- Rear half of an upright chute that gathers a 686 mm wide paper web into a pad. A removable front cover laps its rim.
- Datum: floor, machine centreline, and a vertical plane across the machine; depths are measured rearward from it.
- Paper enters from behind, 206 to 236 mm high, at 195 mm depth.
- Cross tube: front face at 195 mm depth, bolts at ±326 mm, 402 mm high. Paper-roller brackets inside use these and two more bolts at ±326 mm, 298 mm high.
- Head: a plate with its front face at 77 mm depth, M5 screws at ±50 mm, 1,083 mm high. The head's housing reaches down to 1,118 mm.
- Four draw latches on the sides, two low and two high, each on two 4 mm rivets 30 mm apart.
- Carries the 4 kg cover; the whole machine must stay light.
- 400 a year.

This is a large, light, smooth-sided part at 400 a year, so I vacuum-form it in ABS with a 3.6 mm wall. An injection mould almost a metre tall would be hard to justify at that number. Forming asks for one skin, draft (3 degrees on the side walls, 1 on the latch pads) and round corners, which the paper wants too.

The shell is 724 mm wide at the rim up to 418 mm above the floor, then tapers at 18.7 degrees a side to 286 mm. The back wall stands against the cross tube and, from about 690 mm up, slopes forward to the head's plate, so the web is squeezed from behind as well. The rear corners grow from 12 to 62 mm radius, which helps the edges roll in.

A routed window, 696 x 54 mm, passes the web and its 30 mm swing as the roll shrinks. The upper latches sit on formed bosses, because the round rear corner cuts into the side wall there; the lower ones get shallow pads. The top ends at 1,117 mm, 1 mm below the housing.

The model, in FreeCAD:

```python
"""Shell. x and y are measured as in the brief, y to the rear; z = 0 is the knee, where the taper starts, 418 mm above the floor."""

from math import cos, radians, sin, tan

import FreeCAD as App
import Part
from FreeCAD import Vector

SIDES = (1, -1)
CLEAR = {4: 4.5, 5: 5.5, 6: 6.6, 8: 9}
RIVET_HOLE = {3: 3.1, 4: 4.1}


def polar(radius, angle):
    return radius * cos(radians(angle)), radius * sin(radians(angle))


def rise(run, angle):
    return run * tan(radians(angle))


POST_Y = 210
CROSS_D, CROSS_Z, CROSS_BOLT_X = 30, 402, 326
ROLL_W = 686
KNEE_Z, TAPER, DRAFT, PAST = 418, 18.7, 3, 12
SHELL_WALL, SHELL_HALF, SHELL_RIM, SHELL_FOOT = 3.6, 362, -24, -243
SHELL_BACK = POST_Y - CROSS_D / 2
CHUTE_Z, NECK_Z, SHELL_TOP = 272, 647, 699
NECK_HALF = SHELL_HALF - rise(NECK_Z, TAPER)
WINDOW_Z, WINDOW, WINDOW_DEPTH = -190, (ROLL_W + 10, 54), 24
PAD_OUT, PAD_DRAFT, PAD_END, LATCH_LOW, LATCH_HIGH = 0.7, 1, 108, -147, 528
LATCH_RIVETS = ((68, -15), (68, 15))
BRACKET_LOW = -120
BRACKET_BOLTS = (CROSS_Z - KNEE_Z, BRACKET_LOW)
HEAD_Z = 1203
NOTCH_R = 7
PATH_Y = 45
PATH_DEPTH = 64
NECK_SCREWS = ((50, -120), (-50, -120))
NECK_BACK = PATH_Y + PATH_DEPTH / 2


def shift(x, y, z):
    return App.Placement(Vector(x, y, z), App.Rotation())


def turn(axis, angle):
    return App.Placement(Vector(), App.Rotation(Vector(*axis), angle))


def latch_seats(out, y, angle):
    """Places of the four latches on a side wall: x to the rear, z outward."""
    # The left pair mirrors the right
    seats = []
    for s in SIDES:
        outward = App.Placement(Vector(), App.Rotation(Vector(0, 1, 0), Vector(0, 0, s), Vector(s, 0, 0)))
        for slope, along in ((0, LATCH_LOW), (TAPER, LATCH_HIGH)):
            wall = shift(s * SHELL_HALF, 0, 0) * turn((0, 1, 0), -s * slope) * shift(s * out, y, along)
            seats.append(wall * turn((0, 0, 1), s * angle) * outward * shift(-y, 0, 0))
    return seats


def both_sides(half):
    return [*half, *((-x, y) for x, y in reversed(half))]


PAD_SEATS = latch_seats(PAD_OUT, SHELL_RIM, PAD_DRAFT)


def tray(wall, rim, width, low, high, depth, corner, edge, angle=DRAFT):
    """A drafted, round-edged block that rises from a rim plane, less the wall: one feature of a vacuum-formed skin."""
    # In the rim's frame x points outward and y to the rear
    grow = rise(PAST, angle) - wall / cos(radians(angle))
    end = grow - rise(PAST + depth - wall, angle)
    block = Part.makeWedge(
        -width - grow, -PAST, low - grow, low - end, -width - end,
        grow, depth - wall, high + grow, high + end, end,
    )
    block = block.makeFillet(corner - wall, [e for e in block.Edges if e.BoundBox.YLength > 1])
    top = max(block.Faces, key=lambda f: f.CenterOfMass.y)
    block = block.makeFillet(edge - wall, top.Edges)
    block.Placement = rim
    return block


def middle(edge):
    return edge.valueAt(edge.getParameterByLength(edge.Length / 2))


def blend(form, feature, radius):
    """Adds a feature to a form and rounds the seam between them."""

    def on_seam(edge):
        point = middle(edge)
        vertex = Part.Vertex(point)
        return (
            point.y > SHELL_RIM - PAST + 0.1
            and vertex.distToShape(feature)[0] < 0.01
            and vertex.distToShape(form)[0] < 0.01
        )

    joined = form.fuse(feature).removeSplitter()
    seam = [e for e in joined.Edges if not e.Degenerated and on_seam(e)]
    seam.sort(key=lambda e: -middle(e).dot(Vector(0.01, 1, 0.02)))
    return joined.makeFillet(radius, seam)


def shell_form(wall):
    sections = []
    for z, half, back, radius in ((SHELL_FOOT - PAST, SHELL_HALF, SHELL_BACK, 12), (0, SHELL_HALF, SHELL_BACK, 12),
                                  (CHUTE_Z, SHELL_HALF - rise(CHUTE_Z, TAPER), SHELL_BACK, 38),
                                  (NECK_Z, NECK_HALF, NECK_BACK, 62), (SHELL_TOP + PAST, NECK_HALF, NECK_BACK, 62)):
        front, rear = (half - wall - rise(y - SHELL_RIM, DRAFT) for y in (SHELL_RIM - PAST, back - wall))
        # centre of the rounded rear corner
        x = rear - rise(radius - wall, (90 - DRAFT) / 2)
        y = back - radius
        corner = [polar(radius - wall, angle) for angle in (DRAFT, 45 + DRAFT / 2, 90)]
        points = both_sides([(front, SHELL_RIM - PAST), *((x + dx, y + dy) for dx, dy in corner)])
        p = [Vector(px, py, z - rise(wall, TAPER / 2)) for px, py in points]
        outline = (
            Part.LineSegment(p[0], p[1]),
            Part.Arc(p[1], p[2], p[3]),
            Part.LineSegment(p[3], p[4]),
            Part.Arc(p[4], p[5], p[6]),
            Part.LineSegment(p[6], p[7]),
            Part.LineSegment(p[7], p[0]),
        )
        sections.append(Part.Wire([curve.toShape() for curve in outline]))
    form = Part.makeLoft(sections, True, True).removeSplitter()

    below_foot = Part.makeBox(1000, 1000, 100, Vector(-500, -500, wall - 100))
    below_foot = below_foot.rotated(Vector(), Vector(1, 0, 0), DRAFT).translated(Vector(0, SHELL_RIM, SHELL_FOOT))
    form = form.cut(below_foot)
    foot = min(form.Faces, key=lambda f: f.CenterOfMass.z)
    form = form.makeFillet(10 - wall, [e for e in foot.Edges if e.BoundBox.YMax > SHELL_RIM])

    to_rear = App.Placement(Vector(), App.Rotation(Vector(0, 0, 1), Vector(1, 0, 0), Vector(0, 1, 0)))
    rims = [seat * shift(SHELL_RIM, 0, 0) * turn((0, 1, 0), -PAD_DRAFT) * to_rear for seat in PAD_SEATS]
    for rim in rims[1::2]:  # bosses for the upper latches
        form = blend(form, tray(wall, rim, 50, -33, 33, PAD_END - SHELL_RIM, 10, 8, PAD_DRAFT), 5 + wall)
    for rim, (below, above) in zip(rims[::2], ((70, 74), (74, 70))):  # shallow pads for the lower ones
        pad = tray(wall, rim, 80, -below, above, PAD_END + 12 - SHELL_RIM, 32, 30, PAD_DRAFT)
        form = form.fuse(pad).removeSplitter()
    return form


shell = (
    shell_form(0)
    .cut(shell_form(SHELL_WALL))
    .common(Part.makeBox(1000, 400, 1000, Vector(-500, SHELL_RIM, SHELL_TOP - 1000)))
)

window = Part.makeBox(
    WINDOW[0], WINDOW_DEPTH, WINDOW[1],
    Vector(-WINDOW[0] / 2, SHELL_BACK - WINDOW_DEPTH, WINDOW_Z - WINDOW[1] / 2),
)
window = window.makeFillet(NOTCH_R, [e for e in window.Edges if e.BoundBox.YLength > 1])
shell = shell.cut(window)

forward = Vector(0, -1, 0)
for s in SIDES:
    for z in BRACKET_BOLTS:
        shell = shell.cut(Part.makeCylinder(CLEAR[6] / 2, 5, Vector(s * CROSS_BOLT_X, SHELL_BACK, z), forward))
for x, z in NECK_SCREWS:
    shell = shell.cut(Part.makeCylinder(CLEAR[5] / 2, 5, Vector(x, NECK_BACK, z + HEAD_Z - KNEE_Z), forward))
for seat in PAD_SEATS:
    inward = seat.Rotation.multVec(Vector(0, 0, -1))
    for x, y in LATCH_RIVETS:
        shell = shell.cut(Part.makeCylinder(RIVET_HOLE[4] / 2, 5, seat.multVec(Vector(x, y, 0)), inward))

result = shell.removeSplitter()
Part.show(result)
```
